Please design the foot of a 225 kg handling robot, 1,500 a year. Datum: floor and swivel axis, x forward, mm.

- Floor: M20 anchors at (−250, ±210), (−210, ±210), (210, ±210), (250, ±160); 20 mm dowels at (230, −185), (−230, 185).
- Swivel reducer: pilot Ø400 × 20, face at z 227, twenty M14 on Ø442, a 10 mm dowel at (221, 0) midway between two of them. Below the pilot it hangs down to z 171, within radius 192.
- Stop lever, 30 thick, its tip 186 from its pivot: pivots at x −400 on a Ø45 × 60 spigot, underside at z 265. It swings 24.5° each way against buffers, 28 × 60, whose seats lie 56 from the pivot, turned 19° from x, and are centred 65 along. Above z 265 the head's dog sweeps out to radius 285, and from z 297 up it flares wider.
- Leads enter through a 488 × 232 plate at x −450, centred at z 126.5, and rise up the middle.
- M6 studs in the floor hold the leads' clamp at (−260, 95) and (−310, 9), and the earth lead at (−370, 20).
- Swivel zero: a 6 mm gauge hole in the drum's side at (0, 236), z 214, and a screwed-on mark on the stop lug at −y.

Loads: 15 kN m tilting, 7.8 kN m twisting. In a runaway, once: 420 kN on one buffer and 220 kN on the pivot. It may dent but not break. Dust and splashes.

The runaway blow picks the material. It may dent the base but not crack it, so I use ductile iron. Sand casting gives drum, cable room, feet and stop lugs in one piece round a core.

The drum's walls are about 14 to 18 mm, with six 16 mm ribs inside. Its top rim thickens to about 35 mm, where the M14 threads need metal. The floor is open under the drum, for the core and for laying the leads, and a bolted plate closes it.

The two lugs must not act as loose posts. A plinth under the lever ties them to the pivot boss, and a beam 40 mm wide and 85 mm deep runs beneath both. The buffers' screws pass through 72 mm of lug from outside, where a straight driver reaches.

Only pads under the feet touch the floor, so little of the sole is milled. The large seat is ground after boring.

CAD program (FreeCAD, mm):

```python
"""Base."""

import math

import FreeCAD as App
import Part
from FreeCAD import Vector

X, Y, Z = Vector(1, 0, 0), Vector(0, 1, 0), Vector(0, 0, 1)
DRAFT = 1.2
FIT = 0.04  # added to the bore of a ground seat
LEAD_IN = 0.8
POINT = 0.3  # a drill's point, in diameters
PITCH = {3: 0.5, 4: 0.7, 5: 0.8, 6: 1, 8: 1.25, 10: 1.5, 12: 1.75, 14: 2, 16: 2, 20: 2.5}
TAP_DRILL = {3: 2.5, 4: 3.3, 5: 4.2, 6: 5, 8: 6.8, 10: 8.5, 12: 10.2, 14: 12, 16: 14, 20: 17.5}
CLEARANCE = {3: 3.4, 4: 4.5, 5: 5.5, 6: 6.6, 8: 9, 10: 11, 12: 13.5, 14: 15.5, 16: 17.5}


def ground_seat(d):
    """H7 for a pilot of over 100 mm, in iron: milled, then ground."""
    return d + FIT


def pos(x=0, y=0, z=0, turn=0):
    return App.Placement(Vector(x, y, z), App.Rotation(Z, turn))


def facing(way, x=0, y=0, z=0):
    """A place at x, y, z whose own z points along way."""
    across = Y if abs(way.x) > 0.5 else X
    return App.Placement(Vector(x, y, z), App.Rotation(across, way.cross(across), way, "ZXY"))


def polar(r, angle):
    return r * math.cos(math.radians(angle)), r * math.sin(math.radians(angle))


def circle_of(count, d, start=0):
    return tuple(polar(d / 2, start + 360 * k / count) for k in range(count))


def corners_of(x, y):
    return (x, y), (-x, y), (-x, -y), (x, -y)


CENTRE = ((0, 0),)


def about(x, y, half_x, half_y, r):
    return x - half_x, x + half_x, y - half_y, y + half_y, r


PILOT, PILOT_T = 400, 20  # of the swivel reducer
LARGE_DOWEL = (10, 24)
PAD_W, PAD_T, PAD_LENGTH = 28, 20, 60  # buffer rail, polyurethane bonded to steel
PAD_SCREW_X = 12  # from its middle
BASE_REAR, BASE_FRONT, BASE_HALF, BASE_WALL = -450, 290, 250, 14
SOLE_Z, FOOT_Z, BOX_Z, NECK_Z, DRUM_Z = 8, 38, 245, 188, 227
BOX_FRONT, NECK_HALF, NOSE_X, NOSE_HALF, DRUM_R = -296, 168, 268, 136, 240
FOOT = [(BASE_REAR, -BASE_HALF, 4), (BASE_FRONT, -BASE_HALF, 30), (BASE_FRONT, -140, 25), (272, -112, 25), (272, 112, 25), (BASE_FRONT, 140, 25), (BASE_FRONT, BASE_HALF, 30), (BASE_REAR, BASE_HALF, 4)]
COVE = ((-0.5, 10), (2, 4), (7, 0.5), (14, -1.5))  # between foot and wall: height, width
SOLE_PADS = [(-325, -195, 95, 246), (125, 272, 120, 246)]  # x from, to; y from (the pad starts 12 further out), to; on both sides
RISER_X = -243
STOP_LUG = [(-337, 91, 8), (-312, 130, -10), (-258, 150, 10), (-322, 148, 12), (-394, 123, 12), (-379, 81, 12)]
STOP_LUG_Z, STOP_X, STOP_SEAT_Z, STOP_BOSS_D, STOP_SWING = (BOX_Z - 10, 295), -400, 265, 76, 24.5
STOP_LEVER = [(0, 0, 36), (166, 0, 20)]
STOP_LEVER_T = 30
STOP_FLANK = STOP_SWING - math.degrees(math.asin((STOP_LEVER[0][2] - STOP_LEVER[1][2]) / STOP_LEVER[1][0]))
SWIVEL_PADS = [pos(STOP_X, 0, STOP_SEAT_Z + STOP_LEVER_T / 2, side * STOP_FLANK) * facing(Vector(0, -side, 0), 65, side * (STOP_LEVER[0][2] + PAD_T)) for side in (1, -1)]
STOP_LUG_T, STOP_SCREW_PAD = 72, 17  # from a buffer's seat to the round pads under its screws' heads
STOP_PLINTH, STOP_PLINTH_Z = [(STOP_X, 0, 44), (-384, -112, 12), (-316, -142, 10), (-316, 142, 10), (-384, 112, 12)], STOP_SEAT_Z - 4  # ties the lugs to the boss, under the lever
STOP_BEAM, STOP_BEAM_Z = (-360, -320, -190, 190), 160  # under both lugs
STOP_SPIGOT = (45, 60)  # carries the lever's blow into the base
RIB_ANGLES, RIB_R, RIB_T = (45, 90, 135, 225, 270, 315), 184, 16
DRUM_RIB, DRUM_RIB_D = polar(226, -112), 52
REAR_OPENING = (222, 36, 217)  # half width, from z, to z
ANCHOR_SPOTS = tuple((x, side * y) for x, y in ((-250, 210), (-210, 210), (210, 210), (250, 160)) for side in (1, -1))
DOWEL_SPOTS = ((230, -185), (-230, 185))
PLATE_T, COVER_T = 4, 2
PLATE_Z = (SOLE_Z + BOX_Z) / 2
PLATE_AT = facing(-X, BASE_REAR, 0, PLATE_Z)  # its x is the robot's y, its y points down
PLATE_SPOTS = (*corners_of(233, 104), *corners_of(78, 104), (233, 0), (-233, 0))
SOLE_OPENING_R = 216
CLAMP_AT = pos(-285, 52, SOLE_Z + BASE_WALL, 60)
CLAMP_SPAN = 50
EARTH_AT = pos(-370, 20, SOLE_Z + BASE_WALL)
STUD_SPOTS = [CLAMP_AT.multVec(Vector(side * CLAMP_SPAN, 0, 0)) for side in (1, -1)] + [EARTH_AT.Base]
MARK_T = 4


def wrap(circles, z=0):
    """The outline that runs counter-clockwise round circles (x, y, r); r < 0 makes a hollow curve."""

    def point(circle, way):
        x, y, r = circle
        return Vector(x + r * math.cos(way), y + r * math.sin(way), z)

    following = circles[1:] + circles[:1]
    ways = []
    for (x0, y0, r0), (x1, y1, r1) in zip(circles, following):
        ways.append(math.atan2(y1 - y0, x1 - x0) - math.acos(round((r0 - r1) / math.hypot(x1 - x0, y1 - y0), 12)))
    edges = []
    for circle, after, before, way in zip(circles, following, ways[-1:] + ways[:-1], ways):
        start, end, line_end = point(circle, before), point(circle, way), point(after, way)
        if (end - start).Length > 1e-6:
            side = math.copysign(1, circle[2])
            turn = side * ((side * (way - before)) % (2 * math.pi))
            edges.append(Part.Arc(start, point(circle, before + turn / 2), end).toShape())
        if (line_end - end).Length > 1e-6:
            edges.append(Part.LineSegment(end, line_end).toShape())
    return Part.Wire(edges)


def outline(corners):
    """The circles in the corners (x, y) or (x, y, radius) of a polygon, counter-clockwise."""
    if sum(p[0] * q[1] - p[1] * q[0] for p, q in zip(corners, corners[1:] + corners[:1])) < 0:
        corners = corners[::-1]
    circles = []
    for a, p, b in zip(corners[-1:] + corners[:-1], corners, corners[1:] + corners[:1]):
        u = Vector(p[0] - a[0], p[1] - a[1], 0)
        v = Vector(b[0] - p[0], b[1] - p[1], 0)
        u.normalize()
        v.normalize()
        r = math.copysign(p[2], u.cross(v).z) if len(p) > 2 else 0
        k = r / (1 + u.dot(v))
        circles.append((p[0] - (u.y + v.y) * k, p[1] + (u.x + v.x) * k, r))
    return circles


def oblong(x0, x1, y0, y1, r):
    return outline([(x0, y0, r), (x1, y0, r), (x1, y1, r), (x0, y1, r)])


def slab(circles, z0, z1, at=App.Placement()):
    body = Part.Face(wrap(circles, z0)).extrude(Vector(0, 0, z1 - z0))
    return body.transformed(at.toMatrix())


def spin(profile):
    face = Part.Face(wrap(outline(profile)))
    face.rotate(Vector(0, 0, 0), X, 90)
    return face.revolve(Vector(0, 0, 0), Z, 360)


def lean(height):
    return abs(height) * math.tan(math.radians(DRAFT))


def round_rim(body, z, edge):
    if not edge:
        return body
    return body.makeFillet(edge, [e for e in body.Edges if all(abs(v.Z - z) < 1e-3 for v in e.Vertexes)])


def drafted(circles, z0, z1, edge=0):
    """A cast body that leans in from z0 to z1, above or below it, with its far rim rounded."""
    far = [(x, y, r - lean(z1 - z0)) for x, y, r in circles]
    return round_rim(Part.makeLoft([wrap(circles, z0), wrap(far, z1)], True, True), z1, edge)


def drafted_disc(d, x, y, z0, z1, edge=0):
    return round_rim(Part.makeCone(d / 2, d / 2 - lean(z1 - z0), z1 - z0, Vector(x, y, z0)), z1, edge)


def joined(bodies):
    whole = bodies[0]
    for body in bodies[1:]:
        whole = whole.fuse(body).removeSplitter()
    return whole


def hole_profile(kind, d, depth):
    r = d / 2
    if kind == "bored":
        return [(0, 0), (0, -depth), (r, -depth), (r, -LEAD_IN), (r + LEAD_IN, 0)]
    if kind == "drilled":
        return [(0, 0), (0, -depth - POINT * d), (r, -depth), (r, 0)]
    pilot = TAP_DRILL[d] if kind == "tapped" else d - 0.5
    pilot_depth = depth
    if kind == "tapped":
        pilot_depth += 2 * PITCH[d]
    elif kind == "reamed":
        pilot_depth += 1
    step = [(pilot / 2, -z) for z in sorted({pilot_depth, depth}, reverse=True)]
    return [(0, 0), (0, -pilot_depth - POINT * pilot), *step, (r, -depth), (r, 0)]


def holes(kind, at, d, depth, spots=CENTRE):
    """Equal holes, entered at z = 0 of at, along its -z. Kinds: drilled, tapped, reamed, pinned (reamed to the bottom, in a jig), bored (a seat with a lead-in)."""
    tool = spin(hole_profile(kind, d, depth))
    return [tool.transformed((at * pos(*spot)).toMatrix()) for spot in spots]


def tap(at, d, reach, spots=CENTRE):
    """Threads for screws that reach this far below z = 0 of at."""
    return holes("tapped", at, d, math.ceil(reach + 1.5 * PITCH[d]), spots)


def lug_face(z):
    """The middle of the drafted face toward the swivel axis, on the stop lug at -y; its y points down."""
    (x0, y0, r0), (x1, y1, r1) = STOP_LUG[:2]
    way = math.degrees(math.acos((r0 - r1) / math.hypot(x1 - x0, y1 - y0)) - math.atan2(y1 - y0, x1 - x0))
    across, out = Vector(*polar(1, way + 90), 0), Vector(*polar(1, way), 0)
    level = App.Placement(Vector((x0 + x1) / 2, -(y0 + y1) / 2, z), App.Rotation(across, out.cross(across), out, "ZXY"))
    tilt = App.Placement(Vector(0, 0, 0), App.Rotation(X, -DRAFT) * App.Rotation(Z, 180))
    return level * pos(0, 0, (r0 + r1) / 2 - lean(z - STOP_LUG_Z[0])) * tilt


def base_plan(wall=0):
    r, hollow, corner = DRUM_R - wall, 30 + wall, 22 - wall
    neck, nose = NECK_HALF - wall, NOSE_HALF - wall
    neck_x = math.sqrt((r + hollow) ** 2 - (neck + hollow) ** 2)
    nose_x = math.sqrt((r + hollow) ** 2 - (nose + hollow) ** 2)
    half = [
        (NOSE_X - wall - corner, nose - corner, corner),
        (nose_x, nose + hollow, -hollow),
        (0, 0, r),
        (-neck_x, neck + hollow, -hollow),
        (BOX_FRONT - 25, neck - 20, 20),  # ends inside the rear box
    ]
    return half + [(x, -y, r) for x, y, r in half[::-1]]


def base_skin():
    bodies = [
        drafted(base_plan(), SOLE_Z, NECK_Z, 9),
        drafted_disc(2 * DRUM_R, 0, 0, SOLE_Z, DRUM_Z),
        drafted_disc(DRUM_RIB_D, *DRUM_RIB, FOOT_Z - 5, DRUM_Z - 2, 6),
    ]
    riser_cove = [wrap(oblong(BOX_FRONT, RISER_X + 2 * out, rise / 10 + 10 - NECK_HALF, NECK_HALF - 10 - rise / 10, 12), NECK_Z + 2 * rise) for rise, out in COVE]
    bodies.append(Part.makeLoft(riser_cove, True, False, False, 8))
    bodies.append(drafted(oblong(BOX_FRONT - 26, RISER_X, 4 - NECK_HALF, NECK_HALF - 4, 12), NECK_Z - 40, BOX_Z - 1, 6))
    bodies.append(drafted(oblong(RISER_X - 20, RISER_X + 50, -100, 100, 10), NECK_Z - 10, DRUM_Z - 3, 4))
    rear = [(BASE_REAR + 6, 1 - BASE_HALF, 8), (BOX_FRONT, 1 - BASE_HALF, 38), (BOX_FRONT, BASE_HALF - 1, 38), (BASE_REAR + 6, BASE_HALF - 1, 8)]
    bodies.append(drafted(outline([(x - 30 * (x < BOX_FRONT), y, r + 8) for x, y, r in rear]), SOLE_Z, BOX_Z, 9))
    bodies.append(drafted(outline([(x - 30 * (x == BASE_REAR), y, max(r, 12)) for x, y, r in FOOT]), SOLE_Z, FOOT_Z, 7))
    foot_cove = Part.makeLoft([wrap(base_plan(-out), FOOT_Z + rise) for rise, out in COVE], True, False, False, 8)
    bodies.append(foot_cove.common(slab(outline([(x - 8 * (x > 0), y - math.copysign(8, y), r) for x, y, r in FOOT]), 0, BOX_Z)))
    for side in (1, -1):
        bodies.append(drafted([(x, side * y, r) for x, y, r in STOP_LUG[::side]], *STOP_LUG_Z, 5))
        for x0, x1, y0, y1 in SOLE_PADS:
            pad = drafted(oblong(x0, x1, side * (y0 + 12), side * y1, 18), SOLE_Z, 0)
            bodies.append(pad.cut(Part.makeCone(DRUM_R - 8 + lean(SOLE_Z), DRUM_R - 8, SOLE_Z)))
    bodies.append(drafted(STOP_PLINTH, BOX_Z - 5, STOP_PLINTH_Z, 3))
    for at in SWIVEL_PADS:
        bodies.append(slab(oblong(*about(0, 0, PAD_LENGTH / 2 + 1, PAD_W / 2 + 0.5, 2)), -12, 0, at))
        for x in (PAD_SCREW_X, -PAD_SCREW_X):
            bodies.append(Part.makeCylinder(STOP_SCREW_PAD / 2, 12, Vector(x, 0, -STOP_LUG_T)).transformed(at.toMatrix()))
    bodies.append(drafted_disc(STOP_BOSS_D, STOP_X, 0, BOX_Z - 5, STOP_SEAT_Z))
    skin = joined(bodies)
    skin = skin.cut(Part.makeBox(100, 800, 500, Vector(BASE_REAR - 100, -400, -100)))
    for x, y in ANCHOR_SPOTS:
        skin = skin.cut(Part.makeCone(19, 20, 17, Vector(x, y, FOOT_Z - 1)))
    return skin.removeSplitter()


def base_room():
    half, z0, z1 = REAR_OPENING
    room = joined([
        slab(base_plan(BASE_WALL + 4), SOLE_Z + BASE_WALL, NECK_Z - BASE_WALL),
        slab(oblong(BASE_REAR + 20, BOX_FRONT - BASE_WALL - 4, BASE_WALL + 4 - BASE_HALF, BASE_HALF - BASE_WALL - 4, 26), SOLE_Z + BASE_WALL, BOX_Z - BASE_WALL),
        slab(oblong(BOX_FRONT - 40, RISER_X - BASE_WALL - 4, BASE_WALL + 8 - NECK_HALF, NECK_HALF - BASE_WALL - 8, 8), NECK_Z - 30, BOX_Z - BASE_WALL),
        slab(oblong(-half, half, z0, z1, 14), BASE_REAR - 40, BASE_REAR + 50, facing(X)),
        spin([(0, -10), (SOLE_OPENING_R, -10), (SOLE_OPENING_R, NECK_Z - 6, 6), (194, NECK_Z + 6), (194, DRUM_Z + 10), (0, DRUM_Z + 10)]),
    ])
    for angle in RIB_ANGLES:
        room = room.cut(slab(oblong(RIB_R, DRUM_R, -RIB_T / 2, RIB_T / 2, 6), SOLE_Z, NECK_Z - 26, pos(turn=angle)))
    room = room.cut(slab([(x, 0, STOP_PLINTH[0][2]) for x in (STOP_X, STOP_BEAM[0] - 10)], STOP_BEAM_Z, BOX_Z))
    room = room.cut(slab(oblong(*STOP_BEAM, 12), STOP_BEAM_Z, BOX_Z))
    return room.removeSplitter()


BASE_TOP = facing(Z, z=DRUM_Z)
STOP_AT = facing(Z, STOP_X, 0, STOP_SEAT_Z)
STOP_DEPTH = STOP_SPIGOT[1] + 1
STOP_HEAD_Z = 20
BASE_MARK_AT = lug_face(278)
BASE_HOLES = [
    holes("bored", BASE_TOP, ground_seat(PILOT), PILOT_T + 2),
    holes("bored", STOP_AT, STOP_SPIGOT[0], STOP_DEPTH),
    holes("drilled", facing(Z, z=FOOT_Z), 22, FOOT_Z + 1, ANCHOR_SPOTS),  # for M20 anchor bolts
    holes("reamed", facing(Z, z=FOOT_Z), 20, FOOT_Z + 3, DOWEL_SPOTS),  # 20 H7
    tap(BASE_TOP, 14, 40 - 20, circle_of(20, 442, 9)),
    tap(PLATE_AT, 6, 12 - PLATE_T, PLATE_SPOTS),
    tap(facing(-Z, z=SOLE_Z), 5, 10 - COVER_T, circle_of(12, 446, 15)),
    tap(STOP_AT * pos(0, 0, -STOP_DEPTH), 12, 100 - STOP_HEAD_Z - STOP_DEPTH),
    holes("tapped", facing(-Z, z=SOLE_Z), 6, BASE_WALL + 2, [(spot.x, -spot.y) for spot in STUD_SPOTS]),
    # the buffers' screws pass through the lug from its outer side
    *[holes("drilled", at * facing(-Z, z=-STOP_LUG_T), CLEARANCE[8], STOP_LUG_T + 0.5, ((PAD_SCREW_X, 0), (-PAD_SCREW_X, 0))) for at in SWIVEL_PADS],
    tap(BASE_MARK_AT, 4, 10 - MARK_T, ((0, -7), (0, 7))),
    holes("pinned", BASE_TOP, LARGE_DOWEL[0], LARGE_DOWEL[1] / 2 + 1, (polar(221, 0),)),
    # for the pins of the gauge that masters an axis
    holes("pinned", facing(Y, 0, DRUM_R - 4, DRUM_Z - 13), 6, 7),
]

part = base_skin().cut(base_room()).removeSplitter()
for tools in BASE_HOLES:
    for tool in tools:
        part = part.cut(tool)

result = part.removeSplitter()
Part.show(result)
```
